- Closes the front gap between the two side plates of an exoskeleton's thigh and comes off for access to the electronics. One piece fits either leg.
- Datum: hip axis; x forward, y up.
- Plates: 5 mm thick, 80 mm over their outer faces. Their front edges curve gently through x = 79 at y = −80, 68 at −250 and 74.5 at −350.
- Screws: 2.9 × 16 tapping, through both plates at (72.5, −100) and (66, −345).
- Leads inside stand up to 8.5 mm proud of the edges, some centred only 3.5 mm from a plate's inner face.
- Above: at full hip flexion a metal neck sweeps down to y = −57.5.
- Below: the knee's shell begins at y = −355.
- Knocks from crutches and furniture; sweat.
- Four a year.

The leads run close to the plates, where a shallow curve would pinch them. The section is therefore half an ellipse, 20 mm deep at its middle, with a short straight land at each plate. Inside the 2.4 mm wall it still leaves about 10 mm where those leads run.

The section is swept along the plates' own edge, 0.3 mm off it. The top is cut square at y = −64, which stays 6.5 mm under the sweeping neck; the bottom meets the knee's shell at −355. Both ends run straight across, so the shell is symmetrical about the thigh's mid-plane and fits the other leg as it is, the same end up.

Four bosses, 9 mm wide and 13 mm long, stand against the plates on 4 mm ribs. The screws bite 11 mm into them.

PETG takes knocks without shattering. The shell is printed standing on its flat lower end, 291 mm tall.

The model, in CadQuery:

```python
"""Front shell."""

import cadquery as cq

THIGH = 450
PILOT = 2.3  # for 2.9 mm tapping screws
PLATE_T, THIGH_T = 5, 80
OUTER_Z = THIGH_T - PLATE_T
KNEE_R, THIGH_EDGE = 81, [(74.5, -350), (74.5, -150), (76, -12)]  # tangent arcs, from the knee up
WALL, BULGE = 2.4, 20
SHELL_SEAM = -355
FRONT_TOP = -64
SIDE_BOSSES = ((72.5, -100), (66, -345))
LAND, GAP = 3, 0.3
BOSS_H = 13


def thigh_edge():
    """The front edge of the thigh plates, from the knee up to the hip."""
    start, way = cq.Vector(KNEE_R, -THIGH, 0), cq.Vector(0, 1, 0)
    arcs = []
    for x, y in THIGH_EDGE:
        end = cq.Vector(x, y, 0)
        arc = cq.Edge.makeTangentArc(start, way, end)
        arcs.append(arc)
        start, way = end, arc.tangentAt(1)
    return arcs


def edge_skin(back, wall=0.0):
    """The bulging rim along the plates' front edge; with a wall, the room inside it."""
    half = THIGH_T / 2
    rim = cq.Workplane()
    for arc in thigh_edge():
        start, way = arc.startPoint(), arc.tangentAt(0)
        across = cq.Plane(origin=start, xDir=(way.y, -way.x, 0), normal=(-way.x, -way.y, 0))
        rim = rim.union(
            cq.Workplane(across)
            .moveTo(back, wall)
            .lineTo(LAND, wall)
            .ellipseArc(BULGE - LAND - wall, half - wall, -90, 90)
            .lineTo(back, THIGH_T - wall)
            .close()
            .sweep(cq.Wire.assembleEdges([arc]))
        )
    return rim


def shell_bosses(places):
    """Bosses against both plates, each on a rib from the shell's wall."""
    bosses = cq.Workplane()
    for z in (PLATE_T, OUTER_Z - BOSS_H):
        bosses = bosses.union(
            cq.Workplane("XY", origin=(0, 0, z))
            .pushPoints(places)
            .circle(4.5)
            .extrude(BOSS_H)
            .pushPoints([(x + 15, y) for x, y in places])
            .rect(30, 4)
            .extrude(BOSS_H)
        )
    pilots = cq.Workplane("XY").pushPoints(places).circle(PILOT / 2).extrude(THIGH_T)
    return bosses.intersect(edge_skin(-BULGE, WALL / 2)).cut(pilots)


span = (
    cq.Workplane("XY")
    .box(2 * KNEE_R, FRONT_TOP - SHELL_SEAM, THIGH_T + 2, centered=False)
    .translate((0, SHELL_SEAM, -1))
)

shell = (
    edge_skin(GAP)
    .cut(edge_skin(GAP - 1, WALL))
    .intersect(span)
    .union(shell_bosses(SIDE_BOSSES))
)

result = shell
```
